Two springs in a mower's charging port press on the plates of the dock's tongue.

Datum: the port's centre line at the screw seats; x across, y to the tail; mm. Both sides are mirror images.

- Seat: a boss end facing the tail at y = 0, x = ±21, 6.2 across, with a pilot for a 2.9 screw. A ring lug for the wire goes under the same screw.
- The spring enters from behind through a window, |x| = 28.5 to 37.9 and 10.4 high, in a wall from y = -8 to -10.5.
- A rib at |x| = 37.7, reaching forward to y = -49, can support the spring from outside.
- Tongue: plates at x = ±31, arriving from -y and stopping at y = -20. It floats sideways.
- 21.6 V, 1.5 A; damp air, a few dockings a day for years.
- 60,000 a year; one part for both sides is preferred.

The spring must bend every day and carry current in the damp, so it is phosphor bronze, nickel plated. The section of 0.46 × 10 mm carries 1.5 A at 0.33 A/mm².

It is cut from strip of its finished width and only pierced and bent, which suits 60,000 a year. A 22 mm tab lies on the boss. The leaf turns 90 degrees through the window, runs forward at x = 37, then slopes inward to a rounded crest at x = 30. The plate at 31 therefore pushes it out by 1 mm. From the crest a 14 mm lead-in opens outward at 32 degrees to the tongue's path.

The tip ends against the rib. Supported there as well as at the screw, the leaf presses harder than a free one of the same strip, and a crooked tongue cannot fold it outward. The contact force is still to be tested.

All bends have a 1 mm inside radius. The shape is symmetrical about its mid-height, so the same piece turned over serves the other side.

The part in CadQuery (millimetres):

```python
"""Charging contact."""

import math
import cadquery as cq

CONTACT_T, CONTACT_W, CONTACT_R, CONTACT_HOLE_D = 0.46, 10, 1, 3.2
CONTACT_X = 37
CONTACT_SCREW_X = 21
CONTACT_RUN = (22, 18, 17, 14)  # tab, leaf, ramp and lead-in
CONTACT_BENDS = (90, 24, -56)


def polar(r, angle):
    return r * math.cos(math.radians(angle)), r * math.sin(math.radians(angle))


def contact_line():
    """Corners (x, y) of the contact's middle line, from its screw to its tip."""
    points, heading = [(CONTACT_X - CONTACT_RUN[0], CONTACT_T / 2)], 0
    for run, bend in zip(CONTACT_RUN, (*CONTACT_BENDS, 0)):
        points.append(tuple(a + b for a, b in zip(points[-1], polar(run, heading))))
        heading -= bend
    return points


def contact_side(offset):
    """Start and end of each flat between the bends, offset to the left of the middle line."""
    points, heading, flats = contact_line(), 0, []
    radius = CONTACT_R + CONTACT_T / 2
    trims = [0, *(radius * math.tan(math.radians(abs(bend) / 2)) for bend in CONTACT_BENDS), 0]
    for i, bend in enumerate((*CONTACT_BENDS, 0)):
        side = polar(offset, heading + 90)
        start = tuple(p + t + s for p, t, s in zip(points[i], polar(trims[i], heading), side))
        end = tuple(p - t + s for p, t, s in zip(points[i + 1], polar(trims[i + 1], heading), side))
        flats.append((start, end))
        heading -= bend
    return flats


outer = contact_side(CONTACT_T / 2)
inner = [(end, start) for start, end in reversed(contact_side(-CONTACT_T / 2))]

profile = cq.Workplane("XY").moveTo(*outer[0][0]).lineTo(*outer[0][1])
for start, end in outer[1:]:
    profile = profile.tangentArcPoint(start, relative=False).lineTo(*end)
profile = profile.lineTo(*inner[0][0]).lineTo(*inner[0][1])
for start, end in inner[1:]:
    profile = profile.tangentArcPoint(start, relative=False).lineTo(*end)

contact = profile.close().extrude(CONTACT_W / 2, both=True)
screw_hole = (
    cq.Workplane("XZ")
    .center(CONTACT_SCREW_X, 0)
    .circle(CONTACT_HOLE_D / 2)
    .extrude(2, both=True)
)

result = contact.cut(screw_hole)
```
